- The lip by which an owner carries a robotic mower, over a hand pocket in the shell's tail.
- Load: the mower weighs 80 N; snatched up at three times that, 240 N, pulling the lip up and off the shell.
- Datum: lawn under the middle of the drive axle, tail toward +y.
- Fingers enter below z 157 and curl up behind the lip, over x ±52.
- The shell's seat lies 3.2 mm under the outer surface, which slopes up and forward from y 148, z 165.
- Four round seats, 8.5 mm across, each with a 4.3 mm hole in a 2.5 mm floor: x ±64, y 127, z 166 and x ±80, y 136.5, z 154.
- Outdoors all year; held with wet or gloved hands.
- 20,000 a year.

A carrying handle must not let go, so there are no snaps: four 3.9 mm thread-forming screws come up from inside the shell into 8 mm bosses. They don't share the 240 N evenly, as the fingers pull at the lip's edge, y 148, behind both pairs. Taken about the front pair at y 127, the rear pair at y 136.5 carries 240 × 21 / 9.5 = 530 N, about 265 N a screw, and the front bosses are pressed onto their seats. A 13 mm screw has 7.4 mm of full thread in a boss that reaches its seat; at 20 MPa in shear, ASA strips there at about π × 3.9 × 7.4 × 20 = 1,800 N, so the screws hold. The two bosses at x ±80 run on below the lip's edge at z 157, down to their seats at z 154. Cut off at the edge, they would end 3 mm above their seats: their screws would bend the lip down instead of clamping it, and have only 4.4 mm of full thread. All four stand outside the ±52 mm that the fingers use, so the hand meets a smooth inner face.

The body is a shell that follows the tail's surface. It stands 1.2 mm proud of it and reaches 2.9 mm under it, so the lip is 4.1 mm thick. Raising the outside gains thickness without taking finger room. It runs to x ±88, which takes in all four screws.

I mould it in ASA, which stays tough in sunlight. The mould parts along the outer face, and the gate lies under the lip at x 70, 18 mm beyond the fingers, where it's neither seen nor held. The mower's weight presses the lip's two lower edges into the fingers, and sharp ones would cut into them, so both are rounded by 1.5 mm from end to end.

The part in CadQuery (millimetres):

```python
"""Rear grip."""

import math
import cadquery as cq

SKIN = [
    # foot x, y | band or arch crease | step or fender root | shoulder | top | blends at root and shoulder | crowns of fender and top
    (0, -389, 0, -387, 74, 0, -383, 84, 0, -376, 151, 0, -250, 198, 2, 14, 0, 7),
    (31, -388, 31, -386, 74, 30, -382, 84, 30, -376, 151, 30, -250, 198, 2, 14, 0, 7),
    (61, -383, 60, -381, 75, 59, -377, 85, 57, -371, 151, 57, -250, 199, 2, 14, 0, 6),
    (87, -374, 86, -372, 76, 85, -368, 86, 80, -364, 150, 73, -250, 202, 2, 13, 0, 4),
    (121, -354, 120, -352, 76, 117, -349, 86, 110, -344, 151, 81, -245, 204, 2, 12, 0, 1),
    (149, -320, 147, -319, 76, 144, -316, 86, 138, -313, 154, 85, -235, 205, 2, 12, 0, 1),
    (166, -279, 164, -279, 76, 161, -278, 86, 153, -278, 157, 87, -223, 206, 2, 12, 0, 3),
    (175, -234, 173, -234, 75, 169, -234, 86, 159, -246, 160, 88, -209, 207, 2, 12, 0, 5),
    (177, -184, 175, -179, 77, 172, -186, 89, 161, -216, 163, 87, -191, 208, 3, 12, 0, 7),
    (178, -158, 174, -156, 98, 169, -165, 108, 157, -185, 166, 84, -168, 209, 5, 12, 0, 8),
    (179, -136, 171, -136, 145, 156, -148, 152, 147, -158, 173, 76, -145, 211, 8, 12, 1, 8),
    (179, -107, 166, -107, 184, 142, -119, 187, 129, -124, 191, 67, -115, 213, 6, 6, 2, 6),
    (179, -66, 163, -67, 210, 133, -71, 208, 120, -72, 209, 62, -70, 216, 4, 4, 2, 2),
    (179, -10, 162, -10, 225, 130, -12, 218, 117, -12, 220, 60, -20, 218, 4, 4, 1, 0),
    (179, 43, 163, 38, 216, 125, 36, 220, 113, 34, 222, 56, 10, 219, 4, 4, 2, 1),
    (178, 88, 162, 82, 186, 111, 72, 216, 101, 65, 220, 50, 20, 220, 4, 4, 4, 1),
    (166, 134, 151, 121, 165, 84, 91, 212, 78, 81, 218, 40, 24, 220, 4, 4, 4, 3),
    (118, 156, 110, 142, 164, 50, 95, 211, 46, 84, 216, 25, 25, 220, 4, 4, 4, 3),
    (54, 161, 52, 148, 165, 25, 95, 211, 23, 85, 216, 12, 25, 220, 4, 4, 4, 3),
    (0, 161, 0, 148, 165, 0, 95, 211, 0, 85, 216, 0, 25, 220, 4, 4, 4, 3),
]
SKIN_FOOT_Z, CREASE_BLEND = 44, 1.5
HOOD_DIP, HOOD_RISE, HOOD_STATIONS = 4, 2, 10  # the hood's middle lies sunk between two ridges, and rises to the surround
PANEL_WALL = 2.9
GRIP_PLAN, GRIP_PROUD, GRIP_LIP_Z = [(0, 124, 600), (78, 121, 9), (88, 146, 9), (88, 170, 0)], 1.2, 157
GRIP_LIP_R = 1.5  # on the lip's two lower edges, which press on the fingers
DECK_Z = 220.5
GRIP_BOSSES = [(64, 127, 166), (80, 136.5, 154)]  # ahead of the fingers and beside them
LARGE_PILOT = 3.1
LARGE_BOSS = 8


def lean(height, angle):
    return height * math.tan(math.radians(angle))


def both(points):
    """The left half of an outline, or the left ones of some places, and their mirror image."""
    return [*points, *((-p[0], *p[1:]) for p in reversed(points) if p[0])]


def outline(corners, z, grow=0):
    """A closed wire at height z through anticlockwise corners (x, y, radius), moved outward by grow."""
    turns = []
    for before, here, after in zip(corners[-1:] + corners[:-1], corners, corners[1:] + corners[:1]):
        point = cq.Vector(here[0], here[1], z)
        come = (point - cq.Vector(before[0], before[1], z)).normalized()
        go = (cq.Vector(after[0], after[1], z) - point).normalized()
        turn = come.cross(go).z
        point = point + cq.Vector(come.y + go.y, -come.x - go.x, 0) * (grow / (1 + come.dot(go)))
        radius = here[2] and max(here[2] + grow * math.copysign(1, turn), 0.3)
        run = radius * math.tan(abs(math.atan2(turn, come.dot(go))) / 2)
        turns.append((point - come * run, come, point + go * run))
    edges = []
    for (start, way, end), following in zip(turns, turns[1:] + turns[:1]):
        if (end - start).Length > 1e-6:
            edges.append(cq.Edge.makeTangentArc(start, way, end))
        edges.append(cq.Edge.makeLine(end, following[0]))
    return cq.Wire.assembleEdges(edges)


def peg(x, y, d, z0, z1, draft=0.5):
    """A round boss or core pin, d across at z0 and narrowing toward z1."""
    length = z1 - z0
    return cq.Workplane(obj=cq.Solid.makeCone(d / 2, d / 2 - lean(length, draft), length, cq.Vector(x, y, z0)))


def skin_net():
    """The stations, refined twice, each as seven corners from the foot to the top and its two blends."""
    rows, flip = SKIN, lambda row: [-v if k in (0, 2, 5, 8, 11) else v for k, v in enumerate(row)]
    for _ in range(2):
        wide = [flip(rows[1]), *rows, flip(rows[-2])]
        rows = [row for a, b, c in zip(wide, wide[1:], wide[2:])
                for row in ([(p + 6 * q + r) / 8 for p, q, r in zip(a, b, c)], [(q + r) / 2 for q, r in zip(b, c)])][:-1]
    net = []
    for k, row in enumerate(rows):
        crease, root, shoulder, top = (cq.Vector(*row[i:i + 3]) for i in (2, 5, 8, 11))
        dip, rise = (HOOD_DIP, HOOD_RISE) if k < HOOD_STATIONS else (0, 0)
        corners = [cq.Vector(row[0], row[1], SKIN_FOOT_Z), crease, (crease + root) * 0.5 + cq.Vector(0, 0, row[16]), root,
                   shoulder, (shoulder + top) * 0.5 + cq.Vector(0, 0, row[17] - dip), top + cq.Vector(0, 0, rise)]
        net.append((corners, row[14], row[15]))
    return net


def strip_face(edges):
    """The face that runs through two or three curves side by side."""
    if len(edges) == 2:
        return cq.Face.makeRuledSurface(*edges)
    return cq.Solid.makeLoft([cq.Wire.assembleEdges([edge]) for edge in edges]).Faces()[0]


def skin(depth):
    """The solid that lies so far under the outer skin."""
    net, mirrored = skin_net(), lambda p: cq.Vector(-p.x, p.y, p.z)
    wide = [[mirrored(p) for p in net[1][0]], *(corners for corners, _, _ in net), [mirrored(p) for p in net[-2][0]]]

    def toward(a, b, run):
        return a + (b - a).normalized() * min(run, 0.45 * (b - a).Length)

    def curve(a, b, c):
        return [a, (a + b * 2 + c) * 0.25, c]

    profiles = []
    for before, (corners, root_blend, shoulder_blend), after in zip(wide, net, wide[2:]):
        sunk = []
        for j, point in enumerate(corners):
            legs = [b - a for a, b in zip(corners, corners[1:])][max(j - 1, 0):j + 1]
            first, last = ((after[j] - before[j]).cross(leg).normalized() for leg in (legs[0], legs[-1]))
            sunk.append(point - (first + last) * (depth / (1 + first.dot(last))))
        foot, crease, fender, root, shoulder, crown, top = sunk
        foot = cq.Vector(foot.x, foot.y, SKIN_FOOT_Z - depth)
        ends = [toward(crease, foot, CREASE_BLEND), toward(crease, fender, CREASE_BLEND), toward(root, fender, root_blend),
                toward(root, shoulder, root_blend), toward(shoulder, root, shoulder_blend), toward(shoulder, crown, shoulder_blend)]
        cap = cq.Vector(top.x / 2, top.y / 2 - 50, DECK_Z - depth)
        profiles.append([[foot, ends[0]], curve(ends[0], crease, ends[1]), curve(ends[1], fender, ends[2]), curve(ends[2], root, ends[3]),
                         [ends[3], ends[4]], curve(ends[4], shoulder, ends[5]), curve(ends[5], crown, top), [top, cap]])

    def line(strip, k):
        """A smooth curve along the stations, square to the middle plane at both ends."""
        p = [profile[strip][k] for profile in profiles]
        p = [mirrored(p[1]), *p, mirrored(p[-2])]
        points = [(a + b * 4 + c) * (1 / 6) for a, b, c in zip(p, p[1:], p[2:])]
        tangents = [(p[2] - p[0]) * 0.5, (p[-1] - p[-3]) * 0.5]
        return cq.Edge.makeSpline(points, tangents=tangents, parameters=[float(i) for i in range(len(points))], scale=False)

    faces = [strip_face([line(strip, k) for k in range(len(points))]) for strip, points in enumerate(profiles[0])]
    for edge in (line(0, 0), line(7, 1)):
        closing = cq.Edge.makeLine(edge.endPoint(), edge.startPoint())
        faces.append(cq.Face.makeFromWires(cq.Wire.assembleEdges([edge, closing])))
    shell = cq.Shell.makeShell([*faces, *(face.mirror("YZ") for face in faces)])
    return cq.Workplane(obj=cq.Solid.makeSolid(shell).fix().clean())


def grip_field(grow, below=0):
    """The room within the grip's edge; below: how far it runs on under the lip."""
    top, bottom = 200, GRIP_LIP_Z - grow - below
    plan = both(GRIP_PLAN)
    wires = [outline(plan, top, grow + 1), outline(plan, bottom, grow + 1 - lean(top - bottom, 2))]
    return cq.Workplane(obj=cq.Solid.makeLoft(wires, True))


def screw_boss(x, y, z, boss=LARGE_BOSS, pilot=LARGE_PILOT):
    """A boss that hangs from a cover down to z, with its pilot hole."""
    return peg(x, y, boss, z, z + 30, -0.5).cut(peg(x, y, pilot + 0.12, z - 1, z + 31, 0.55))


def grip_stock():
    """Room for the lip, longer than the grip, and the bosses, which run on below the lip to their seats."""
    stock = (
        cq.Workplane("XY", origin=(0, 145, GRIP_LIP_Z))
        .rect(190, 60)
        .extrude(200 - GRIP_LIP_Z)
        .cut(skin(PANEL_WALL))
    )
    for at in both(GRIP_BOSSES):
        stock = stock.union(screw_boss(*at))
    return stock


grip = skin(-GRIP_PROUD).intersect(grip_stock())
# The lip's lower edges are rounded for the fingers before its ends are cut
grip = (
    grip.edges()
    .filter(lambda e: e.Length() > 10 and abs(e.Center().z - GRIP_LIP_Z) < 0.01)
    .fillet(GRIP_LIP_R)
)
grip = grip.intersect(grip_field(0, 5))

result = grip
```
